- Protects a pressure switch and its push-on terminals from hands and hoses at the back of a machine, and carries two nitrogen tubes.
- Datum: a point at mid-height on a gas manifold's rear face; x along it, y up. The manifold runs from x = -150 to 40 and is 31.75 mm deep, its top is at y = 12.7, and a flat panel stands against its far side.
- Fixing: M4 threads in the rear face at (-44, 7) and (6, 7).
- Switch: on top at x = -36, 28 mm diameter, terminals up to y = 57. Its wires rise and leave through the panel at y = 92.
- Neighbours: a filter whose edge is at x = -59.5; below, a regulator at x = -14 with its body up to y = 0.5. The regulator's adjusting bonnet is 14 mm thick up to y = 19, where it stands only 3 mm off the rear face, and 9 mm thick from there to y = 29. It must stay within reach.
- Tubes: 4 mm, running sideways past (2, 66) and (2, 46), to be held there.
- Dry, indoors. 300 a year.

A hood over the switch, open toward the panel, needs one face, two sides and a top. That is one blank of 2.28 mm 5052 aluminium, laser-cut, folded three times and powder-coated. The corners stay open, so nothing is welded.

It spans x = -56 to 18, which clears the filter by 3.5 mm and brings the face under both tubes. The top is at y = 106, over the bend of the wires. The sides reach to 1 mm from the panel, and start 1 mm above the manifold so that the face can lie flat on it.

The face hangs down to y = 1, just over the regulator's body, and takes the two screws there in 4.5 mm holes. In front of the bonnet it would leave only 0.7 mm, so a notch 16 mm wide runs up to y = 35 and leaves it open to the rear.

Each tube gets a pair of slots for a cable tie.

The part in build123d (millimetres):

```python
"""Switch guard. It covers the pressure switch, and two tubes are tied on it. Built with its outside on z = 0; the notch passes the regulator's bonnet."""

from build123d import *

PILOT_W = 31.75
PILOT_H = 25.4
PILOTS = [24 * i - 134 for i in range(6)]
GAS_GUARD_T, GAS_GUARD_R, GAS_GUARD_RELIEF = 2.28, 2.5, 5.3
HOOD_X, HOOD_Z, HOOD_SCREWS, HOOD_TIES, BONNET_NOTCH = (-56, 18), (1, 106), [(-44, 7), (6, 7)], [(2, 66), (2, 46)], (16, 31)  # the switch guard
TIE_SLOT, TIE_SPAN = (10, 3.5), 8  # a pair of slots for a cable tie
UP = (Align.CENTER, Align.CENTER, Align.MIN)


def outline(points, plane=Plane.XY):
    """A sketch through points (u, v) or (u, v, corner radius)."""
    with BuildSketch(plane) as sketch:
        Polygon(*[p[:2] for p in points], align=None)
        for p in points:
            if len(p) > 2:
                fillet(sketch.vertices().sort_by_distance((*p[:2], 0))[0], p[2])
    return sketch.sketch


def plate(points, t, z=0, plane=Plane.XY, mode=Mode.ADD):
    extrude(outline(points, plane.offset(z)), t, dir=plane.z_dir, mode=mode)


def holes(d, points, z0, z1):
    with Locations(*[(x, y, z0) for x, y in points]):
        Cylinder(d / 2, z1 - z0, align=UP, mode=Mode.SUBTRACT)


def slots(points, length, width, plane, depth, angle=90):
    with BuildSketch(plane) as sketch:
        with Locations(*points):
            SlotOverall(length, width, rotation=angle)
    extrude(sketch.sketch, depth, mode=Mode.SUBTRACT)


def tie_slots(points, angle, z0, z1):
    """A pair at each point, for a tie round a bundle that runs at this angle to x."""
    with Locations(*[Pos(x, y, z0) * Rot(0, 0, angle) for x, y in points]), GridLocations(0, TIE_SPAN, 1, 2):
        Box(*TIE_SLOT, z1 - z0, align=UP, mode=Mode.SUBTRACT)


def bent(path, t, r):
    """The section of a bent sheet: path is one face, and the metal lies to its left."""
    ways = [(Vector(b) - Vector(a)).normalized() for a, b in zip(path, path[1:])]
    near, far = [], []
    for point, a, b in zip(path, [ways[0], *ways], [*ways, ways[-1]]):
        shift, turn = Vector(-a.Y - b.Y, a.X + b.X) * t / (1 + a.dot(b)), a.cross(b).Z
        radii = ((), ()) if abs(turn) < 1e-9 else ((r + t,), (r,)) if turn > 0 else ((r,), (r + t,))
        near.append((*point, *radii[0]))
        far.append((point[0] + shift.X, point[1] + shift.Y, *radii[1]))
    return near + far[::-1]


CLEARANCE = {3: 3.4, 4: 4.5, 5: 5.5, 6: 6.6, 8: 9}

(left, right), (bottom, top), (notch_w, notch_top) = HOOD_X, HOOD_Z, BONNET_NOTCH
depth, foot = PILOT_W + GAS_GUARD_T - 1, PILOT_H / 2 + 1
with BuildPart() as p:
    plate(bent([(right, -depth), (right, 0), (left, 0), (left, -depth)], GAS_GUARD_T, GAS_GUARD_R), top - GAS_GUARD_RELIEF - foot, GAS_GUARD_RELIEF - top, Plane.XZ)
    plate(bent([(top, -depth), (top, 0), (bottom, 0)], GAS_GUARD_T, GAS_GUARD_R), right - left - 2 * GAS_GUARD_RELIEF, left + GAS_GUARD_RELIEF, Plane.YZ)
    slots([(PILOTS[-1], 0)], 2 * notch_top + notch_w / 2, notch_w, Plane.XY, -GAS_GUARD_T)
    holes(CLEARANCE[4], HOOD_SCREWS, -GAS_GUARD_T, 0)
    tie_slots(HOOD_TIES, 0, -GAS_GUARD_T, 0)

result = p.part
```
